This part carries a small servo's motor and gears and bolts to the user's frame. In mm: z from the servo's underside, y from its middle toward the lead.

- Frame: opening 41.5x21; four 4.2 grommet holes on 49.5x10.
- Covers: seams at z 4.5 and 18.6, inside 18.4x38.5, corners cut 5.3; M2 screws on 36x16; 0.5 cord seals.
- Motor: 15x12, y -9.45, front z 12.9, M1.4 holes 11 apart; pinion 3.8 across, to z 14.4.
- Gear pins, 2 mm: y -0.3 (110 N at its seat) and -9.9; gears start at z 13.35 and 17.3.
- Wheels: first pin, radius 7.8, z 13.35-14.15; second, radius 7.95, from z 14.35, hollow 7.4 across to z 17.4.
- Output, y 10.7: wheel radius 8, z 15.75-18.75; bearing 5x11x3 from z 10, 200 N; sensor below z 9.1, pilot 6, screws 14.2 apart at 25 degrees.
- Board: 17 wide, y -1.3 to 18.5, top z 4.5.
- Lead: z 6, grommet neck 5.9x3.3.
- Splashes; 5,000 yearly.

Motor, pins and lower bearing need true positions to each other, so one block holds them all and also has the ears. It is 6061-T6, milled from above and below, then anodised with the pin seats, the bearing's seat and the motor's bore masked. A film 0.01 mm thick would close each of them by about 0.01 mm, and the pins' press is only 0.008 mm. The ears are 2.3 mm thick, with holes open to the tips.

The second pin stands almost over the motor pinion. A 7 mm boss with a 4.3 mm bore below bridges the pinion, fits inside the hollow wheel and gives the pin a seat. Its side is cut back so that the first wheel can drop past and mesh.

The long pin's seat is 3.3 mm deep. The motor has a close 15.02 mm bore, which takes its heat, and a 0.7 mm plate for its screws. The gear room has a radius of 8.1 mm, 0.1 mm outside the output wheel.

Lips 0.9 mm high enter both covers and back up the seals. The sensor's bay is narrower than the board, which leaves a ledge to bed it on. The M2 holes are blind, so water can't pass along their threads.

The part in CadQuery (millimetres):

```python
"""Middle body."""

import math
import cadquery as cq

WIDTH = 20.5
LENGTH = 40.5
CORNER_R = 2
LOW_SEAM, TOP_SEAM = 4.5, 18.6
EAR_SPAN, EAR_T, EAR_R = 54.5, 2.3, 2
MOUNT_X, MOUNT_Y, MOUNT_D, MOUNT_SLOT = 10, 49.5, 4.2, 3.2  # standard-size servo pattern, for grommets and eyelets
MOUNT_BLEND = 0.6
GROOVES, GROOVE_Z, GROOVE_PITCH, GROOVE_W = 3, 9.7, 2, 1
GROOVE_DEEP = 0.25
SCREW_X, SCREW_Y = 16, 36
EDGE_BREAK = 0.15
LEAD_IN, SMALL_LEAD_IN = 0.3, 0.2
M2 = 2
M2_CORE = 1.6
M2_THREAD, M2_DRILLED = 4.6, 5.5
M16 = 1.6
M14_FREE = 1.6
DRILL_POINT = 140
RIM_X, RIM_Y, RIM_CUT, RIM_R = 9.2, 19.25, 5.3, 3  # the covers' inner outline, an octagon that passes inside the screws
LIP_H, LIP_T, LIP_PLAY = 0.9, 0.6, 0.05  # the lip only guides the top cover on; the upper bearing and the pins locate it


class Gear:
    """Involute spur teeth; top is taken off the tips, in modules."""

    def __init__(self, module, teeth, shift, top=0):
        self.pitch_r = module * teeth / 2
        self.tip_r = self.pitch_r + module * (1 + shift - top)


SHIFT = 0.5
MOTOR_PINION, FIRST_WHEEL = Gear(0.3, 10, SHIFT, 0.15), Gear(0.3, 51, -SHIFT)
SECOND_PINION, THIRD_WHEEL = Gear(0.4, 11, SHIFT, 0.1), Gear(0.4, 37, -SHIFT, 0.1)
THIRD_PINION, OUTPUT_WHEEL = Gear(0.5, 13, SHIFT, 0.1), Gear(0.5, 31, -SHIFT)
FIRST_FACE = 0.8
SECOND_FACE = 1.2
OUTPUT_FACE = 3
PIN_BORE = 2
LONG_PIN_L = 13
SHORT_PIN_L = 8
HUB_WEB = 1.4
OUTPUT_Y = 10.7
MIDDLE_Y = OUTPUT_Y - OUTPUT_WHEEL.pitch_r - THIRD_PINION.pitch_r
SHORT_Y = MIDDLE_Y - THIRD_WHEEL.pitch_r - SECOND_PINION.pitch_r
MOTOR_Y = MIDDLE_Y - FIRST_WHEEL.pitch_r - MOTOR_PINION.pitch_r
DECK_Z, FIRST_Z = 12.8, 13.35
END_PLAY = 0.05
WHEEL_GAP = 0.2
OUTPUT_GAP = 0.25
SECOND_Z = FIRST_Z + FIRST_FACE + WHEEL_GAP
THIRD_PINION_Z = SECOND_Z + SECOND_FACE + WHEEL_GAP
OUTPUT_Z = THIRD_PINION_Z
THIRD_Z = OUTPUT_Z + OUTPUT_FACE + OUTPUT_GAP
HUB_TOP = THIRD_Z - WHEEL_GAP
SECOND_PINION_Z = HUB_TOP - HUB_WEB - 0.1
PAD_TOP, BRIDGE_TOP = FIRST_Z - END_PLAY, SECOND_PINION_Z - END_PLAY
PIN_TOP = 23
LONG_FOOT, SHORT_FOOT = PIN_TOP - LONG_PIN_L, PIN_TOP - SHORT_PIN_L
ROOM_R = 8.1  # it leaves 0.4 of the upper lip where the output wheel passes
WELL_Y = MIDDLE_Y - FIRST_WHEEL.tip_r - 0.15  # the first wheel runs in a well, just over the motor's face
PLATE_Z = 13.6  # top of the plate that the motor is screwed to
PAD_D = 3.2  # thrust pad under the first gear
BRIDGE_D, BRIDGE_BORE, BRIDGE_CEILING = 7, 4.3, 14.6  # the boss that carries the short pin over the motor pinion
PIN_PILOT, PIN_RUN_OUT = 1.6, 0.7
BAY_X, BAY_Y, BAY_R = 8.15, 2, 2.6
LOWER_D = 11
LOWER_Z = 10
BEARING_FIT = 0.01
LOWER_SEAT_D = LOWER_D - BEARING_FIT
LOWER_RELIEF_D = 9
RELIEF_H = 0.1
MOTOR_D = 15
MOTOR_PLAY = 0.02
MOTOR_PCD = 11
MOTOR_Z = 12.9
POT_Z = 9.1
POT_BUSH_D = 6
POT_PLAY = 0.05
POT_SCREW_PITCH = 14.2
POT_LUG_TURN = 25
NOTCH_W, NOTCH_H = 5.6, 3
FLANGE_T = 1
EAR_Z = TOP_SEAM - EAR_T
SCREWS = [(i * SCREW_X / 2, j * SCREW_Y / 2) for j in (1, -1) for i in (-1, 1)]
MOTOR_SCREWS = [(i * MOTOR_PCD / 2, MOTOR_Y) for i in (-1, 1)]
POT_LUGS = [(i * POT_SCREW_PITCH / 2 * math.cos(math.radians(POT_LUG_TURN)), i * POT_SCREW_PITCH / 2 * math.sin(math.radians(POT_LUG_TURN))) for i in (-1, 1)]
POT_SCREWS = [(x, OUTPUT_Y + y) for x, y in POT_LUGS]
PINS = [(0, MIDDLE_Y), (0, SHORT_Y)]
WALL_Y = RIM_Y - LIP_T  # inner face of the end wall, behind the grommet


def level(z):
    return cq.Workplane("XY", origin=(0, 0, z))


def point_height(d):
    return d / 2 / math.tan(math.radians(DRILL_POINT / 2))


def turned(points, x=0, y=0):
    """A round solid about the vertical axis through (x, y), from (radius, z) points."""
    return cq.Workplane("XZ", origin=(x, y, 0)).polyline(points).close().revolve(360, (0, 0, 0), (0, 1, 0))


def rounded_block(x, y, r, z, h):
    return level(z).rect(x, y).extrude(h).edges("|Z").fillet(r)


def octagon(z, h, grow=0.0):
    """The inner outline of a cover, grown all round."""
    x, y, cut = RIM_X + grow, RIM_Y + grow, RIM_CUT + grow * (2 - math.sqrt(2))
    return (
        level(z).rect(2 * x, 2 * y).extrude(h)
        .edges("|Z").chamfer(cut)
        .edges("|Z").fillet(RIM_R + grow)
    )


def ears():
    return (
        rounded_block(WIDTH, EAR_SPAN, EAR_R, EAR_Z, EAR_T)
        .cut(level(EAR_Z).rarray(MOUNT_X, MOUNT_Y, 2, 2).circle(MOUNT_D / 2).extrude(EAR_T))
        .cut(level(EAR_Z).rarray(MOUNT_X, EAR_SPAN, 2, 2).rect(MOUNT_SLOT, EAR_SPAN - MOUNT_Y).extrude(EAR_T))
        .edges("|Z")
        .filter(lambda e: abs(e.Center().x) < WIDTH / 2 - EAR_R - 0.1
                and MOUNT_Y + 0.5 < 2 * abs(e.Center().y) < MOUNT_Y + MOUNT_D)
        .fillet(MOUNT_BLEND)
    )


def gear_room(z, end=SHORT_Y - ROOM_R):
    """From round the output wheel to y = end, open at the top."""
    far = OUTPUT_Y + ROOM_R
    return level(z).center(0, (far + end) / 2).slot2D(far - end, 2 * ROOM_R, 90).extrude(TOP_SEAM + LIP_H - z)


def bridge():
    """The boss over the motor, cut back so that the first wheel drops past it."""
    boss = level(PLATE_Z).center(0, SHORT_Y).circle(BRIDGE_D / 2).extrude(BRIDGE_TOP - PLATE_Z)
    return boss.cut(gear_room(DECK_Z, WELL_Y))


def bay():
    """The sensor's bay; it leaves a ledge for the board on three sides."""
    diagonal = RIM_X + RIM_Y - RIM_CUT - LIP_T * math.sqrt(2)
    half = [(BAY_X, BAY_Y), (BAY_X, diagonal - BAY_X), (diagonal - WALL_Y, WALL_Y)]
    return (
        level(LOW_SEAM).polyline(half + [(-x, y) for x, y in reversed(half)]).close().extrude(POT_Z - LOW_SEAM)
        .edges("|Z and <Y").fillet(BAY_R)
        .edges("|Z").filter(lambda e: e.Center().y > OUTPUT_Y).fillet(RIM_R - LIP_T)
    )


def tapped_hole(d, core, thread, drilled, sink):
    """A blind tapped hole with its countersink and drill point, down from z = 0."""
    return turned([(0, 0), (d / 2 + sink, 0), (d / 2, -sink), (d / 2, -thread), (core / 2, -thread), (core / 2, -drilled), (0, -drilled - point_height(core))])


body = rounded_block(WIDTH, LENGTH, CORNER_R, LOW_SEAM, EAR_Z - LOW_SEAM).union(ears())

# Cooling grooves
for k in range(GROOVES):
    z = GROOVE_Z + k * GROOVE_PITCH - GROOVE_W / 2
    core = rounded_block(WIDTH - 2 * GROOVE_DEEP, LENGTH - 2 * GROOVE_DEEP, CORNER_R - GROOVE_DEEP, z, GROOVE_W)
    body = body.cut(level(z).rect(WIDTH + 2, LENGTH + 2).extrude(GROOVE_W).cut(core))

# Locating lips
body = (
    body.union(octagon(TOP_SEAM, LIP_H, -LIP_PLAY))
    .union(octagon(LOW_SEAM - LIP_H, LIP_H, -LIP_PLAY))
    .faces("<Z or >Z").edges().chamfer(EDGE_BREAK)
    .cut(octagon(LOW_SEAM - LIP_H, LIP_H, -LIP_T))
)

# Gear room over the motor's plate and the deck, with the thrust pad and the bridge
body = (
    body.cut(gear_room(PLATE_Z))
    .cut(gear_room(DECK_Z, WELL_Y))
    .union(level(DECK_Z).center(0, MIDDLE_Y).circle(PAD_D / 2).extrude(PAD_TOP - DECK_Z))
    .union(bridge())
)

# Reamed seats for the gear pins, which stop on the step to the drilled pilot
for (x, y), top, foot, pilot_end in zip(PINS, (PAD_TOP, BRIDGE_TOP), (LONG_FOOT, SHORT_FOOT), (LONG_FOOT - PIN_RUN_OUT, MOTOR_Z)):
    r = PIN_BORE / 2
    seat = [(0, top), (r + EDGE_BREAK, top), (r, top - EDGE_BREAK), (r, foot), (PIN_PILOT / 2, foot), (PIN_PILOT / 2, pilot_end), (0, pilot_end - point_height(PIN_PILOT))]
    body = body.cut(turned(seat, x, y))

# Motor bore, the room of its pinion and its screw holes
bore_r = (MOTOR_D + MOTOR_PLAY) / 2
bore = [(0, LOW_SEAM), (bore_r + LEAD_IN, LOW_SEAM), (bore_r, LOW_SEAM + LEAD_IN), (bore_r, MOTOR_Z), (BRIDGE_BORE / 2, MOTOR_Z), (BRIDGE_BORE / 2, BRIDGE_CEILING), (0, BRIDGE_CEILING)]
body = body.cut(turned(bore, 0, MOTOR_Y))
body = body.cut(level(MOTOR_Z).pushPoints(MOTOR_SCREWS).circle(M14_FREE / 2).extrude(PLATE_Z - MOTOR_Z))

# Sensor bay, the sensor's pilot, the lower bearing's seat and M1.6 holes
body = body.cut(bay())
pilot_r, seat_r, relief_z = (POT_BUSH_D + POT_PLAY) / 2, LOWER_SEAT_D / 2, LOWER_Z - RELIEF_H
seat = [(0, POT_Z), (pilot_r + SMALL_LEAD_IN, POT_Z), (pilot_r, POT_Z + SMALL_LEAD_IN), (pilot_r, relief_z), (LOWER_RELIEF_D / 2, relief_z), (LOWER_RELIEF_D / 2, LOWER_Z),
        (seat_r, LOWER_Z), (seat_r, DECK_Z - LEAD_IN), (seat_r + LEAD_IN, DECK_Z), (0, DECK_Z)]
body = body.cut(turned(seat, 0, OUTPUT_Y))
body = body.cut(level(POT_Z).pushPoints(POT_SCREWS).circle(M16 / 2).extrude(DECK_Z - POT_Z))

# Notch for the grommet, whose tongue carries the lower lip across it
body = body.cut(
    level(LOW_SEAM - LIP_H).center(0, LENGTH / 2)
    .rect(NOTCH_W, 2 * (LENGTH / 2 - WALL_Y + FLANGE_T)).extrude(LIP_H + NOTCH_H)
)

# M2 holes for both covers
hole = tapped_hole(M2, M2_CORE, M2_THREAD, M2_DRILLED, 0.1)
for x, y in SCREWS:
    body = body.cut(hole.translate((x, y, TOP_SEAM))).cut(hole.mirror("XY").translate((x, y, LOW_SEAM)))

result = body
```
